On the right side of a pallet robot, this arm joins a drive wheel to a caster and rocks 2 degrees each way on a 40 mm shaft. From the axle, and outward from the gearbox's seating face: the gearbox has an 80 mm pilot and four M8 screws on a 130 mm circle; two 72 x 17 mm bearings sit at 10 to 27 and 55 to 72 mm, then a 62 x 8 mm seal; the pivot lies 220 mm forward, its 44 mm bushes' flanges seating 0 and 100 mm out; the caster's 110 x 135 mm plate centres 545 mm forward and 84 mm out, its seat 28 mm above the axle, with M8 screws at 80 x 105 mm; the wheel's middle is 90 mm out. Two 40 mm buffers on the frame, 24 mm out, end the rocking: one over the axle, its face 66.4 mm above it, and one 428 mm forward, its face 53 mm above the axle's height. Wheel and caster push up with 3.4 and 2.3 kN, and peak torque is 130 N·m; 500 are needed a year, for indoor floors with 10 mm steps.

The arm has to hold three machined seats true to each other. A weldment would need many pieces. I cast it in ductile iron in sand, parted on its middle plane with 1 to 3 degrees of draft.

The beam is an I, 90 mm high and 44 wide, with 11 mm flanges and a 12 mm web. Beside the pivot hub it sees 2.3 kN x 281 mm = 646 N·m, about 16 MPa in bending; the caster's 60 mm offset adds about 21 MPa of shear. Toward the axle it sees 3.4 kN x 176 mm = 598 N·m, about 15 MPa, but the wheel's 66 mm offset twists it more: about 34 MPa of shear.

The weak place is the inner edge of the caster's seat, where 24 mm of height is left. There the top rises 7 mm, a haunch ties the pad's full width to the beam, and the seat runs out in a 10 mm radius. I estimate 115 MPa there on a 10 mm step, against a yield of 250; to be tested.

Both bearings enter from the gearbox side against one shoulder, and a circlip in a groove holds them.

The part in CadQuery (millimetres):

```python
"""Right bogie arm, made as the mirror image of the left one.

The origin lies on the axle, in the middle of the beam, 24 mm out from the gearbox's seating face. The front is -x and y is up;
z points outward in the left arm, and inward in the finished right one.
"""

import math
import cadquery as cq

DRAFT = 1
WHEEL_D = 200
AXLE_Z = WHEEL_D / 2
CASTER_X = 545
CASTER_Y = 320
CASTER_H = 128
CASTER_PLATE_L = 110
CASTER_BOLT_X, CASTER_BOLT_Y = 40, 52.5  # 80 x 105, clear of the fork, so that a caster is changed from below
PIVOT_X = -220
ARM_Y, ARM_H, ARM_W, ARM_WEB, ARM_FLANGE, ARM_KNEE_X = 260, 90, 44, 12, 11, -405
NECK_RISE, NECK_XS, SEAT_RUN_OUT, HAUNCH_X, HAUNCH_R, CAST_R = 7, (-456, -478, -510), 10, -428, 20, 5  # where the caster's pad grows out of the arm
ARM_IN, PIVOT_HUB_OUT, AXLE_BOSS_OUT, STOCK = -24, 76, 58, 2.5  # across the arm, from its middle
PIVOT_HUB_D = 72
AXLE_BOSS_D = 100
BUSH_OD = 44
BEARING_OD = 72
BEARING_W = 17
BEARING_YS = (246, 291)
CLIP_GROOVE_D = 75
CLIP_GROOVE_W = 2.65
SEAL_OD = 62
HUB_Y = BEARING_YS[1] + BEARING_W
GEARBOX_SQUARE = 116
GEARBOX_PCD = 130
GEARBOX_PILOT = 80
BUFFER_D = 40
SIDES = (-1, 1)
QUADRANTS = [(-1, -1), (-1, 1), (1, -1), (1, 1)]  # front inner, front outer, rear inner, rear outer


def tan(degrees):
    return math.tan(math.radians(degrees))


def four(x, y):
    return [(e * x, s * y) for e, s in QUADRANTS]


def polar(diameter, count, start=0):
    return [(diameter / 2 * math.cos(a), diameter / 2 * math.sin(a)) for a in (math.radians(start + 360 * k / count) for k in range(count))]


def outline(*points):
    """A sketch through the points (x, y); a point (x, y, r) is rounded."""
    corners = [p[:2] for p in points]
    sketch = cq.Sketch().polygon(corners + corners[:1])
    for x, y, radius in (p for p in points if len(p) == 3):
        sketch = sketch.reset().vertices(cq.selectors.NearestToPointSelector((x, y, 0))).fillet(radius)
    return sketch.reset()


def window(x0, x1, y0, y1, radius):
    return outline((x0, y0, radius), (x1, y0, radius), (x1, y1, radius), (x0, y1, radius))


def drafted(sketch, start, end, angle=DRAFT):
    """A prism of the sketch that has its size at the level start and narrows toward the level end."""
    prism = cq.Workplane("XY").placeSketch(sketch).extrude(abs(end - start), taper=angle)
    if end < start:
        prism = prism.mirror("XY")
    return prism.translate((0, 0, start))


def holes(points, diameter, start=-400, end=400):
    """Cutters for holes along z."""
    return cq.Workplane("XY", origin=(0, 0, start)).pushPoints(points).circle(diameter / 2).extrude(end - start)


def cross_holes(points, diameter, reach=20):
    """Cutters for holes along y, at points (x, z)."""
    return cq.Workplane("XZ").pushPoints(points).circle(diameter / 2).extrude(reach, both=True)


SEAT_Y = CASTER_H - AXLE_Z  # the caster's seat
CASTER_BOLTS = [(x - CASTER_X, z + CASTER_Y - ARM_Y) for x, z in four(CASTER_BOLT_X, CASTER_BOLT_Y)]  # (x, z)
PAD_OUT = CASTER_Y - ARM_Y + CASTER_BOLT_Y + 12.5
CAST_DRAFT = 1.5
CLIP_Z = BEARING_YS[0] - CLIP_GROOVE_W - ARM_Y
SHOULDER_Z = HUB_Y - ARM_Y
PILOT_DEPTH, GEARBOX_THREAD, LEAD_IN = 2.5, 15, 0.8
CASTER_SEAT_END, GATE_FACE = CASTER_PLATE_L / 2 + 1 - CASTER_X, GEARBOX_SQUARE / 2 - 2
FIXTURE_D, WEB_HOLES, FLANGE_HOLES = 6.6, [(x, s * 18) for x in (-88, -290) for s in SIDES], [(x, s * 14) for x in (-120, -385) for s in SIDES]  # hold the casting on the mill
BORE_MOUTHS = [(PIVOT_X, BUSH_OD, PIVOT_HUB_OUT, 1), (0, SEAL_OD, AXLE_BOSS_OUT, 1),  # x, diameter, z and the side that it opens to
               (PIVOT_X, BUSH_OD, ARM_IN, -1), (0, GEARBOX_PILOT, ARM_IN, -1), (0, BEARING_OD, ARM_IN + PILOT_DEPTH, -1)]


def disc(x, diameter):
    return cq.Sketch().push([(x, 0)]).circle(diameter / 2).reset()


def plan_prism(*points):
    """A prism through the arm's whole height, from points (x, z)."""
    return cq.Workplane("XZ").placeSketch(outline(*points)).extrude(ARM_H, both=True)


def bogie_pattern():
    """The arm as it leaves the sand, parted at z = 0, before cores and machining. It is deep right up to the caster's seat,
    and a haunch ties the whole width of the pad to it."""
    top, nose, under = ARM_H / 2, -CASTER_X - 54, SEAT_Y - STOCK - 2
    crest = [(x, top + rise, 30) for x, rise in zip(NECK_XS, (0, NECK_RISE, NECK_RISE))] + [(nose, top, 6), (nose, under, 6)]
    arm = outline((0, -top), (0, top), *crest, (CASTER_SEAT_END + 5, under, 12), (ARM_KNEE_X, -top, 30))
    pad = outline((ARM_KNEE_X, under), (ARM_KNEE_X, top), *crest)
    side, far = ARM_W / 2 - 2, nose - 10
    haunch = plan_prism((far, 0), (ARM_KNEE_X, 0), (ARM_KNEE_X, side), (HAUNCH_X, side, HAUNCH_R), (CASTER_SEAT_END, PAD_OUT - 20, HAUNCH_R), (CASTER_SEAT_END - 2, PAD_OUT + 20), (far, PAD_OUT + 20))
    cove = outline((0, side), (0, ARM_W / 2), (under + ARM_W / 2 * tan(DRAFT), ARM_W / 2, CAST_R), (under + ARM_W * tan(DRAFT), ARM_W), (SEAT_Y, ARM_W), (SEAT_Y, side))  # fillet under the haunch
    inside, hub = top - ARM_FLANGE, PIVOT_HUB_D / 2 + 8
    pockets = [window(PIVOT_X + hub, -GEARBOX_SQUARE / 2 - 10, -inside, inside, 12), window(ARM_KNEE_X, PIVOT_X - hub, -inside, inside, 12)]

    casting = drafted(arm, 0, ARM_W / 2).union(drafted(arm, 0, -ARM_W / 2))
    casting = casting.union(drafted(pad, 0, PAD_OUT).intersect(haunch))
    casting = casting.union(cq.Workplane("YZ").placeSketch(cove).extrude(far).intersect(drafted(arm, 0, PAD_OUT)).intersect(haunch))
    for pocket in pockets:
        hollow = drafted(pocket, ARM_W / 2, ARM_WEB / 2, 2 * CAST_DRAFT).faces("<Z").edges().fillet(4)
        casting = casting.cut(hollow).cut(hollow.mirror("XY"))
    square = window(-GEARBOX_SQUARE / 2, GEARBOX_SQUARE / 2, -GEARBOX_SQUARE / 2, GEARBOX_SQUARE / 2, 12)
    casting = casting.union(drafted(square, 0, ARM_IN - STOCK, CAST_DRAFT))
    casting = casting.union(drafted(disc(0, AXLE_BOSS_D + 4), 0, AXLE_BOSS_OUT, CAST_DRAFT))
    casting = casting.union(drafted(window(-BUFFER_D / 2 - 6, BUFFER_D / 2 + 6, inside, GEARBOX_SQUARE / 2, 4), 0, ARM_W / 2 + 2, CAST_DRAFT))  # meets the buffer over the axle
    for level in (ARM_IN - STOCK, PAD_OUT):  # the casting stands on hub and pad
        casting = casting.union(drafted(disc(PIVOT_X, PIVOT_HUB_D), 0, level, CAST_DRAFT))
    reach, level = PIVOT_HUB_D / 2 + 4, ARM_W / 2 + 1
    hub_roots = cq.selectors.BoxSelector((PIVOT_X - reach, -reach, -level), (PIVOT_X + reach, reach, level), boundingbox=True)
    return casting.edges(hub_roots).fillet(3)


def make_left_bogie_arm():
    axle, pivot, raw = [(0, 0)], [(PIVOT_X, 0)], ARM_IN - 2 * STOCK
    arm = bogie_pattern()
    arm = arm.cut(cq.Workplane("XY", origin=(0, 0, raw)).box(2 * CASTER_X, 2 * ARM_H, 2 * STOCK, centered=(True, True, False)))  # gearbox face and thrust face
    arm = arm.cut(holes(pivot, 2 * PIVOT_HUB_D, PIVOT_HUB_OUT))
    arm = arm.cut(cq.Workplane("XY", origin=(GATE_FACE, 0, 0)).box(STOCK, 2 * ARM_H, ARM_H, centered=(False, True, True)))
    end = CASTER_SEAT_END + SEAT_RUN_OUT
    seat = outline((-2 * CASTER_X, SEAT_Y), (end, SEAT_Y, SEAT_RUN_OUT), (end, -ARM_H), (-2 * CASTER_X, -ARM_H))
    arm = arm.cut(cq.Workplane("XY").placeSketch(seat).extrude(2 * PAD_OUT, both=True))  # caster seat
    arm = arm.cut(holes(pivot, BUSH_OD))
    arm = arm.cut(holes(axle, SEAL_OD))
    arm = arm.cut(holes(axle, BEARING_OD, raw, SHOULDER_Z))
    arm = arm.cut(holes(axle, GEARBOX_PILOT, raw, ARM_IN + PILOT_DEPTH))
    arm = arm.cut(holes(axle, CLIP_GROOVE_D, CLIP_Z, CLIP_Z + CLIP_GROOVE_W))
    for x, diameter, z, side in BORE_MOUTHS:
        mouth = cq.Solid.makeCone(diameter / 2 + LEAD_IN, diameter / 2, LEAD_IN, cq.Vector(x, 0, z), cq.Vector(0, 0, -side))
        arm = arm.cut(cq.Workplane(obj=mouth))
    arm = arm.cut(holes(polar(GEARBOX_PCD, 4, 45), 8, raw, ARM_IN + GEARBOX_THREAD))
    arm = arm.cut(holes(WEB_HOLES, FIXTURE_D))
    arm = arm.cut(cross_holes(FLANGE_HOLES, FIXTURE_D, ARM_H))
    return arm.cut(cross_holes(CASTER_BOLTS, 8, ARM_H))


def make_right_bogie_arm():
    return make_left_bogie_arm().mirror("XY")


result = make_right_bogie_arm()
```
